- A steel channel holds the racking screw of a switchgear truck. It is too weak in bending alone; this part stiffens it, one on the upper and one on the lower flange.
- Channel: 652 mm long, 40 mm high, 28 mm deep, 3 mm thick, open toward the truck, with a 24 mm hole in the middle of its web.
- Datum: the flanges' free edge, at mid-length; + toward the operator.
- Load: 6.4 kN toward the operator, entering at two screws 26 mm either side of the middle. The channel is held 330 mm either side.
- Tools must reach through: a 5 mm spring pin at +46.3 and a 3 mm hexagon key at +13.5, both at mid-length.
- Room: 5 mm above the upper flange, 8 mm below the lower.
- Indoor; 3000 a year.

Between the screws the bending moment is 3.2 kN × 304 mm = 973 N m. The bare channel has a section modulus of about 1120 mm³ and would see over 850 MPa, so the rib has to add depth in the direction of the load.

It is a flat 3 mm plate of S355, laser cut and welded along the flange. In the middle it reaches 57 mm from the datum, 29 mm past the channel's face. With the holes taken off, channel and two ribs then have about 2940 mm³, which gives 330 MPa against a yield of 355 MPa. That margin is thin, and it is meant for a misuse case only.

The moment falls toward the ends, so the plate tapers to 10 mm at 225 mm from the middle. There the bare channel carries the rest at 300 MPa.

Holes of 6.5 and 5 mm let pin and key through. Both ribs are the same piece.

The model, in FreeCAD:

```python
"""Beam rib. Lies on each flange of the channel: a crank that is forced with 25 N m gives 6.4 kN and 330 MPa. The spring pin and the hexagon key pass through the holes"""

import FreeCAD as App
import Part
from FreeCAD import Vector

TRAY_X1 = 275
BEAM_X1 = 303
BEAM_T = 3
GUIDE_ROD_Y = 26
TIMING_X = TRAY_X1 + 13.5
TIMING_HOLE = 5
SCREW_BEARING_T = 12
SCREW_COLLAR_L = 12
SCREW_COLLAR_X = BEAM_X1 + SCREW_BEARING_T + 0.3 + SCREW_COLLAR_L / 2
BEAM_RIB_W, BEAM_RIB_END_W, BEAM_RIB_L = 57, 10, 450

# Corners (x, y, radius) of the +y half
edge = [(BEAM_RIB_W, GUIDE_ROD_Y, 40), (BEAM_RIB_END_W, BEAM_RIB_L / 2, 2), (0.5, BEAM_RIB_L / 2, 2)]
points = [Vector(x, y, 0) for x, y, r in edge] + [Vector(x, -y, 0) for x, y, r in edge[::-1]]
part = Part.Face(Part.makePolygon(points + points[:1])).extrude(Vector(0, 0, BEAM_T))

# Round the upright edges at each corner and its mirror image
for x, y, r in edge:
    upright = [
        e for e in part.Edges
        if abs(e.CenterOfMass.z - BEAM_T / 2) < 0.01
        and abs(e.CenterOfMass.x - x) < 0.01
        and abs(abs(e.CenterOfMass.y) - y) < 0.01
    ]
    part = part.makeFillet(r, upright)

part = part.cut(Part.makeCylinder(3.25, BEAM_T, Vector(SCREW_COLLAR_X - TRAY_X1, 0, 0)))
part = part.cut(Part.makeCylinder(TIMING_HOLE / 2, BEAM_T, Vector(TIMING_X - TRAY_X1, 0, 0)))

result = part
Part.show(result)
```
